An action camera rides on top of a racing drone and gets thrown at the ground now and then. This part holds it on a tilting hinge. Datum: hinge axis at mid-width, x aft, y right, z up, in mm.

- Hinge: three fixed fingers, 3 thick with 3.2 gaps, M5 screw; free depth below the axis 9.5.
- Camera: x -15.4 to 12.6, y ±34, z 12 to 60.2, 160 g.
- Lens cover: 31 square, y -34 to -3, z 29.2 to 60.2, 4.6 proud of the front.
- Underside recess: 15 long (x), y ±19.6, 1.5 deep, centred at x -1.4.
- Shutter button on top: 12 square at (-2, 14).
- It must hold any tilt from 58° down to 60° up with 10 N on the camera.
- Camera in and out without tools. The lens needs a guard.
- 1,500 a year.

Crashes and tool-free fitting both favour a rubbery material, so this is a TPU injection moulding. One core, drawn to the left, forms the camera's room and the finger holes.

A band 38 mm wide with 2 mm walls goes round the camera, moulded 0.2 mm tight on each face so it grips. The camera slides in from the left until its lens cover meets a hood. The hood's 1.5 mm lip stands in front of the lens cover's edge all round. The band ends at y -18.5, and a hood that ended with it would leave the left 15.5 mm of the cover bare, so the hood's top and bottom run on to y -34. There the lip joins them, and behind it the hood's left end is open for the camera. A ramped barb, 0.6 mm high above the band's floor, then springs into the underside recess and stops the camera sliding back. Bending the band's right edge down frees it.

Two fingers 3.15 mm thick drop into the 3.2 mm gaps, and the hinge screw squeezes them. The camera's middle is about 36 mm from the axis, and 10 N can push square to that line at any tilt, so the clamp must hold 0.36 N m; that should be tested with TPU. A cut-out in the top keeps the shutter button free.

The part in CadQuery (millimetres):

```python
"""Holder. A band round the action camera with a hood on its lens, a chin pad and two fingers. Its origin is the hinge.

The hood stops the camera to the right. A ramped barb on the floor's right edge stops it to the left, until a thumb bends that edge down."""

import cadquery as cq

CLEAR_M5 = 5.3
FINGER_T = 3
FINGER_GAP = 3.2
FINGER_R = 7.2
FINGER_EDGE = 0.5
ACTION_X, ACTION_Z, ACTION_W, ACTION_R = (-15.4, 12.6), (12, 60.2), 68, 7
ACTION_LENS, ACTION_LENS_X, ACTION_EDGE = (31, 31), -20, (2.5, 4.5)  # the edges' radii in front and behind
HOLDER_WALL, HOLDER_Y, HOLDER_LIP_Z, HOLDER_TAB_Z, HOLDER_GRIP = 1.8, (-18.5, 19.5), 25.5, 51, 0.2
HOLDER_FOOT, HOLDER_CHIN, HOLDER_FINGER_T = 9, -18, FINGER_GAP - 0.05  # the fingers drop into the gaps, and the hinge screw clamps them
HOLDER_EDGE, CHIN_EDGE = (3, 4), 2.2  # chamfers: the band's front and rear, the chin's foot
SHUTTER = (-2, 14, 12)
SHUTTER_GAP = 0.6
FOLD_RECESS, BARB = (-1.4, 15, 39.2, 1.5), (10, 5, 0.8)  # the recess of the camera's folding fingers: x, length, width, depth; the barb in it: width, ramp, height above the camera's underside (the band's floor is HOLDER_GRIP higher)
CHIN_SLITS = [(10, 27.4, 8, 1.6), (-18.5, 21, 9, 1.6)]  # y, z, width, height
HOOD_LIP, LAMP_WINDOW = 1.5, (13.5, 54, 4.5, 1.6)  # y, z, width, height
TOP_OPENINGS = [(-3.5, 1, 2.6, 2), (-8, -18.5, 1.2, 3)]  # x, y, length, width: microphone and slit

FINGER_SLOTS = [side * (FINGER_T + FINGER_GAP) / 2 for side in (1, -1)]
ACTION_CENTRE = (sum(ACTION_X) / 2, sum(ACTION_Z) / 2)


def action_profile(grow):
    """Side outline of the action camera, grown or shrunk."""
    return (
        cq.Sketch()
        .push([ACTION_CENTRE])
        .rect(*[b - a + 2 * grow for a, b in (ACTION_X, ACTION_Z)])
        .reset()
        .vertices(">X")
        .fillet(ACTION_EDGE[1] + grow)
        .reset()
        .vertices("<X")
        .fillet(ACTION_EDGE[0] + grow)
        .reset()
    )


LENS_Y, LENS_Z = -ACTION_W / 2 + ACTION_LENS[0] / 2, ACTION_Z[1] - ACTION_LENS[1] / 2


def holder_room():
    """What the camera sweeps as it slides in from the left; the band is drawn a little tight on it."""
    lens = (
        cq.Workplane(origin=(ACTION_LENS_X, -ACTION_W, LENS_Z))
        .box(10, ACTION_W / 2 + ACTION_LENS[0], ACTION_LENS[1] - 2 * HOLDER_GRIP, centered=(False, False, True))
        .edges("|X and >Y")
        .fillet(ACTION_R)
    )
    return (
        cq.Workplane("XZ", origin=(0, ACTION_W, 0))
        .placeSketch(action_profile(-HOLDER_GRIP))
        .extrude(2 * ACTION_W)
        .union(lens)
    )


y0, y1 = HOLDER_Y
finger = (
    cq.Workplane("XZ", origin=(0, HOLDER_FINGER_T / 2, 0))
    .moveTo(-FINGER_R, 0)
    .threePointArc((0, -FINGER_R), (FINGER_R, 0))
    .lineTo(FINGER_R, HOLDER_FOOT + 1)
    .lineTo(-FINGER_R, HOLDER_FOOT + 1)
    .close()
    .extrude(HOLDER_FINGER_T)
    .faces("|Y")
    .edges()
    .chamfer(FINGER_EDGE)
    .faces(">Y")
    .workplane(origin=(0, 0, 0))
    .hole(CLEAR_M5 - 0.1)
)

holder = (
    cq.Workplane(origin=(ACTION_CENTRE[0], y0, ACTION_CENTRE[1]))
    .box(
        ACTION_X[1] - ACTION_X[0] + 2 * HOLDER_WALL,
        y1 - y0,
        ACTION_Z[1] - ACTION_Z[0] + 2 * HOLDER_WALL,
        centered=(True, False, True),
    )
    .edges("|Y and >X")
    .chamfer(HOLDER_EDGE[1])
    .edges("|Y and <X")
    .chamfer(HOLDER_EDGE[0])
)
holder = holder.cut(
    cq.Workplane(origin=(ACTION_X[0], y1, (HOLDER_LIP_Z + HOLDER_TAB_Z) / 2))
    .box(8, 2 * (y1 - LENS_Y), HOLDER_TAB_Z - HOLDER_LIP_Z)
)

chin = (
    cq.Workplane("XZ", origin=(0, y1, 0))
    .polyline([
        (HOLDER_CHIN, HOLDER_FOOT + CHIN_EDGE),
        (HOLDER_CHIN + CHIN_EDGE, HOLDER_FOOT),
        (ACTION_X[1] - 2.5, HOLDER_FOOT),
        (ACTION_X[1] + 1, ACTION_Z[0] + 2),
        (0, HOLDER_LIP_Z + 2),
        (ACTION_X[0] - 0.8, HOLDER_LIP_Z + 2),
        (HOLDER_CHIN, HOLDER_LIP_Z - 0.5),
    ])
    .close()
    .extrude(y1 - y0)
    .edges("|Y")
    .fillet(1.2)
)
web = (
    cq.Workplane(origin=(HOLDER_CHIN, y0, HOLDER_LIP_Z - 1))
    .box(4, ACTION_LENS[0] / 2, 5, centered=False)
)  # the web from chin to hood closes the band
hood = (
    cq.Workplane(origin=(ACTION_LENS_X - HOLDER_WALL, -ACTION_W / 2, LENS_Z))
    .box(12, ACTION_LENS[0] + HOLDER_WALL, ACTION_LENS[1] + 2 * HOLDER_WALL, centered=(False, False, True))
    .edges("|X and >Y")
    .fillet(ACTION_R + HOLDER_WALL)
)  # the hood runs on past the band to the camera's left side
holder = holder.union(chin).union(web).union(hood)
for y in FINGER_SLOTS:
    holder = holder.union(finger.translate((0, y, 0)))
holder = holder.cut(holder_room())

width, ramp, height = BARB
barb = (
    cq.Workplane("YZ", origin=(FOLD_RECESS[0], 0, 0))
    .polyline([
        (y1 - ramp, ACTION_Z[0]),
        (y1, ACTION_Z[0]),
        (y1, ACTION_Z[0] + height),
        (y1 - 1, ACTION_Z[0] + height),
    ])
    .close()
    .extrude(width / 2, both=True)
)
holder = holder.union(barb)

lens_opening = (
    cq.Workplane(origin=(ACTION_LENS_X - HOLDER_WALL, LENS_Y, LENS_Z))
    .box(HOLDER_WALL, ACTION_LENS[0] - 2 * HOOD_LIP, ACTION_LENS[1] - 2 * HOOD_LIP, centered=(False, True, True))
    .edges("|X")
    .fillet(ACTION_R - HOOD_LIP)
)
holder = holder.cut(lens_opening)  # leaves the lip all round; the camera slides in behind it

for y, z, width, height in (LAMP_WINDOW, *CHIN_SLITS):
    holder = holder.cut(cq.Workplane(origin=(ACTION_X[0] - 1, y, z)).box(4, width, height))

x, y, size = SHUTTER
shutter_opening = (
    cq.Workplane(origin=(x, y - size / 2 - SHUTTER_GAP, ACTION_Z[1] - 1))
    .box(size + 2 * SHUTTER_GAP, 2 * size, 4, centered=(True, False, False))
    .edges("|Z")
    .fillet(2 + SHUTTER_GAP)
)
holder = holder.cut(shutter_opening)

for x, y, length, width in TOP_OPENINGS:
    holder = holder.cut(cq.Workplane(origin=(x, y, ACTION_Z[1] + 1)).box(length, width, 4))

result = holder
```
